Please design the arm that carries one motor of a racing quadcopter. Measure from the frame's centre, x forward and y left. The motor's axis is at (68, 88) mm. Its foot takes four M3 screws on a 16 mm circle, set at 45 degrees to the arm's line. A 4.7 mm screw head in the middle of the foot turns with the rotor and reaches 0.2 mm below it.

Two flat plates clamp the inner end, with M3 screws through both at (10, 10), (15.25, 15.25) and (19, 22). Three other arms fill the other quarters, so stay within x and y above zero. One design must serve all four corners.

The motor pulls up with 14.5 N. Its bell is 28.6 mm across and must be shielded from knocks against gates. A broken arm must come out with only the outermost plate screw removed. We need 1,600 a year; there is no carbon-fibre sheet in the workshop.

A flat part can be turned over, so one outline serves left and right corners. I rout it from 6 mm phenolic laminate, the stiff sheet available here.

The lever from the screw at (19, 22) to the motor is 82 mm, so 14.5 N gives 1.19 N m. Across the hole there, (15 - 3.2) x 6²/6 = 71 mm³ keeps the stress at 17 MPa. Beyond it the arm narrows to 11 mm. The thickness is for stiffness.

Of the plate screws, only that outermost one has a closed hole. A 3.2 mm slot, open at the root, straddles the other two, so the arm draws out once they are slack. The root stops 0.1 mm short of the frame's middle planes.

Under the motor a 7 mm hole clears the turning screw head. The outline runs to a blunt point 25.5 mm beyond the axis. That is 11 mm past the bell, so at its tip the arm meets a gate before the bell does. The point does not shield the bell's sides: if the outline only followed the foot screws, the arm would be 23 mm wide there, and the bell would overhang it by 2.9 mm on each side, where a gate post could strike it. So round the motor the arm is a full disc of 31 mm, 1.2 mm proud of the bell, and a post square to the arm meets the laminate first from any side. Corners of 1.5 mm radius blend the disc into the arm and the point. A 7.5 x 3.2 mm slot lies in this guard.

The part in OpenSCAD (millimetres):

```openscad
// Arm, lying flat. The origin is the plate screw at (19, 22), on the arm's underside; x runs toward the motor.

$fn = 96;

ARM_T = 6;
MOTOR_X = 68;
MOTOR_Y = 88;
POST_X = 19;  // the outermost plate screw
POST_Y = 22;
STACK_XY = 15.25;  // the middle plate screw; the four corners' make a 30.5 mm square
M3_HOLE = 3.2;
ARM_W = 11;
GUARD_L = 25.5;
ARM_RELIEF_D = 7;
ARM_L = norm([MOTOR_X - POST_X, MOTOR_Y - POST_Y]);  // from the outermost plate screw to the motor
ARM_ANGLE = atan2(MOTOR_Y - POST_Y, MOTOR_X - POST_X);
ARM_GAP = 0.1;  // each root stops so far short of the frame's middle planes
GUARD_SLOT = [10.8, 7.5, 3.2];  // place beyond the motor, length, width
DISC_D = 31;  // the disc round the motor, 1.2 proud of the 28.6 bell
DISC_BLEND = 1.5;  // radius of the inner corners beside it
MOTOR_PCD = 16;  // standard 16 x 16 M3 motor foot
ARC_STEPS = 16;  // segments in each rounded corner of the outline

function polar(r, angle) = r * [cos(angle), sin(angle)];

function both_sides(half) = concat(
    half,
    [for (i = [len(half) - 1 : -1 : 0]) [half[i][0], -half[i][1], half[i][2]]]
);

function xy(corner) = [corner[0], corner[1]];
function unit(v) = v / norm(v);

// The points of the arc of radius r that rounds corner p between its neighbours.
function rounded(before, p, after, r) =
    let (
        back = unit(before - p),
        on = unit(after - p),
        half = acos(back * on) / 2,
        centre = p + unit(back + on) * r / sin(half),
        start = p + back * r / tan(half) - centre,
        from = atan2(start[1], start[0]),
        turn = -sign(cross(back, on)) * (180 - 2 * half)
    )
    [for (i = [0 : ARC_STEPS]) centre + polar(r, from + turn * i / ARC_STEPS)];

// A face through corners [x, y, radius], each rounded by its radius.
module outline(corners) {
    n = len(corners);
    polygon([
        for (k = [0 : n - 1])
            let (p = xy(corners[k]), r = corners[k][2])
            each r > 0
                ? rounded(xy(corners[(k + n - 1) % n]), p, xy(corners[(k + 1) % n]), r)
                : [p]
    ]);
}

// A place on the frame, as seen from the front left arm: x along it from the outermost plate screw.
function on_arm(x, y) =
    let (dx = x - POST_X, dy = y - POST_Y)
    [dx * cos(ARM_ANGLE) + dy * sin(ARM_ANGLE),
     dy * cos(ARM_ANGLE) - dx * sin(ARM_ANGLE)];

module slot(a, b, width) {
    hull()
        for (p = [a, b])
            translate(p) circle(d = width);
}

FOOT_HOLES = [for (k = [0 : 3]) polar(MOTOR_PCD / 2, 45 + 90 * k)];

flank = [
    [2, 7.5, 20],
    [15, ARM_W / 2, 12],
    [ARM_L + 13, ARM_W / 2, 0],  // this corner lies inside the disc
    [ARM_L + GUARD_L, 1.2, 1.5]
];
root = [  // neighbouring roots stop 0.2 apart
    for (p = [[11, ARM_GAP], [6, ARM_GAP], [ARM_GAP, 6], [ARM_GAP, 11]])
        concat(on_arm(p[0], p[1]), [1.5])
];

module arm() {
    linear_extrude(height = ARM_T)
        difference() {
            offset(r = -DISC_BLEND) offset(delta = DISC_BLEND)
                union() {
                    outline(concat(both_sides(flank), root));
                    translate([ARM_L, 0]) circle(d = DISC_D);  // shields the bell on all sides
                }

            circle(d = M3_HOLE);
            for (p = FOOT_HOLES)
                translate([ARM_L, 0] + p) circle(d = M3_HOLE);

            // a fork: the arm draws out past the two slackened inner plate screws
            slot(on_arm(0, 0), on_arm(STACK_XY, STACK_XY), M3_HOLE);

            translate([ARM_L, 0]) circle(d = ARM_RELIEF_D);

            reach = (GUARD_SLOT[1] - GUARD_SLOT[2]) / 2;
            translate([ARM_L + GUARD_SLOT[0], 0])
                slot([-reach, 0], [reach, 0], GUARD_SLOT[2]);
        }
}

arm();
```
